We trim a robotic fish in its tank by removing weight from a lump under its belly until it hovers.

Requirements, with X from the nose and Z from the centre line:

1. Weight in water: about 0.5 g at the start. A user must be able to take it off by hand in steps of a few hundredths of a gram.
2. It fits on a peg 2.6 mm in diameter and 4.5 long, pointing down at X 81 from a seat at Z -37.4.
3. The keel that carries the peg is 8 wide. Its underside is flat from X 79.2 to 83; ahead of that it rises to Z -34.4 at X 77.6. The fish's soft belly lies above the lump, at Z -33.5 at X 75, and must not be touched.
4. A 1.4 mm wire comes down just behind, at X 84.6, and leans aft from Z -37.2 on a 12 mm radius. It must stay free.
5. It hangs in the open stream, so it must be smooth and rounded.
6. Permanent fresh water. Five a year.

Fine adjustment decides the material. In ceramic-filled resin of 1.65 g/cm³, each cubic millimetre filed off changes the weight in water by 0.65 mg, so 0.03 g is about 46 mm³ and easy to judge. In steel the same step would be under 5 mm³.

The lump then needs about 0.8 cm³: 13 mm long and about 11 across. It is blunt ahead, fullest near X 77 and droops toward the rear. It ends at X 84, ahead of the wire. Resin printing gives this free shape without a mould and leaves it smooth.

The top is hollowed to the keel's own profile, so the weight beds on the sloping front as well as on the flat and cannot turn. The bore is 2.85 mm, which leaves a glue gap round the peg, and is 0.25 deeper than the peg, so the lump seats on the keel and not on the peg's end.

The model, in CadQuery:

```python
"""Front trim weight."""

import math
import cadquery as cq

PLAY = 0.25  # added to the peg's diameter and length for the bore
BELLY_BOTTOM = -29.4
KEEL_T = 8
KEEL_FRONT = 77
KEEL_REAR = 90
FRONT_SEAT, REAR_SEAT = (81, -37.4), (88.4, -35.2)  # x, z: the seat of this weight's peg, and one behind the wire, of which only the height is used here
KEEL_PEG_D, KEEL_PEG_L = 2.6, 4.5
KEEL = [(KEEL_FRONT, BELLY_BOTTOM), (77.6, -34.4), (79.2, FRONT_SEAT[1]), (83, FRONT_SEAT[1]), (83.2, REAR_SEAT[1]), (KEEL_REAR, REAR_SEAT[1]), (KEEL_REAR, BELLY_BOTTOM)]
FRONT_WEIGHT = [  # station, top, bottom, left, right: blunt ahead, and drooping toward the wire
    (70.8, -38.4, -39.6, -1, 0.2), (71.3, -36.5, -41.6, -3, 2.2), (72.6, -34.9, -43.3, -4.6, 3.8), (75, -34.1, -44.8, -5.7, 5), (77.5, -34.9, -45.7, -5.5, 5.3),
    (80, -36.2, -45.8, -4.9, 4.9), (82.4, -37.7, -44.9, -3.7, 3.5), (83.6, -39.6, -43.6, -2.1, 1.9), (84, -41.1, -42.3, -0.6, 0.6)]


def resampled(rows, count):
    """Rows at even steps along a smooth curve that never overshoots the given ones."""
    steps = [math.dist(a[:2], b[:2]) for a, b in zip(rows, rows[1:])]
    rates = [[(v - u) / h for u, v in zip(a, b)] for a, b, h in zip(rows, rows[1:], steps)]
    slopes = [rates[0], *([2 * p * q / (p + q) if p * q > 0 else 0 for p, q in zip(a, b)] for a, b in zip(rates, rates[1:])), rates[-1]]
    out = []
    for i in range(count):
        s, k = i * sum(steps) / (count - 1), 0
        while k < len(steps) - 1 and s > steps[k]:
            s, k = s - steps[k], k + 1
        t, h = s / steps[k], steps[k]
        out.append([(1 + 2 * t) * (1 - t) ** 2 * a + t * (1 - t) ** 2 * h * p + t * t * (3 - 2 * t) * b + t * t * (t - 1) * h * q
                    for a, b, p, q in zip(rows[k], rows[k + 1], slopes[k], slopes[k + 1])])
    return out


def oval(point, count=16):
    """A closed section through point(cos, sin)."""
    turns = [math.tau * (k + 1.5) / count for k in range(count)]
    points = [cq.Vector(*point(math.cos(t), math.sin(t))) for t in turns]
    return cq.Wire.assembleEdges([cq.Edge.makeSpline(points, periodic=True, parameters=list(range(count + 1)))])


def pebble(rows, count=28):
    """A smooth solid through oval sections (station, top, bottom, left, right)."""
    return cq.Solid.makeLoft([oval(lambda c, s: (x, (left + right + (right - left) * c) / 2, (top + bottom + (top - bottom) * s) / 2))
                              for x, top, bottom, left, right in resampled(rows, count)])


x, z = FRONT_SEAT
keel = cq.Workplane("XZ").polyline(KEEL).close().extrude(KEEL_T, both=True)
bore = (
    cq.Workplane("XY", origin=(x, 0, z - KEEL_PEG_L - PLAY))
    .circle((KEEL_PEG_D + PLAY) / 2)
    .extrude(2 * KEEL_PEG_L)
)

result = cq.Workplane(obj=pebble(FRONT_WEIGHT)).cut(keel).cut(bore)
```
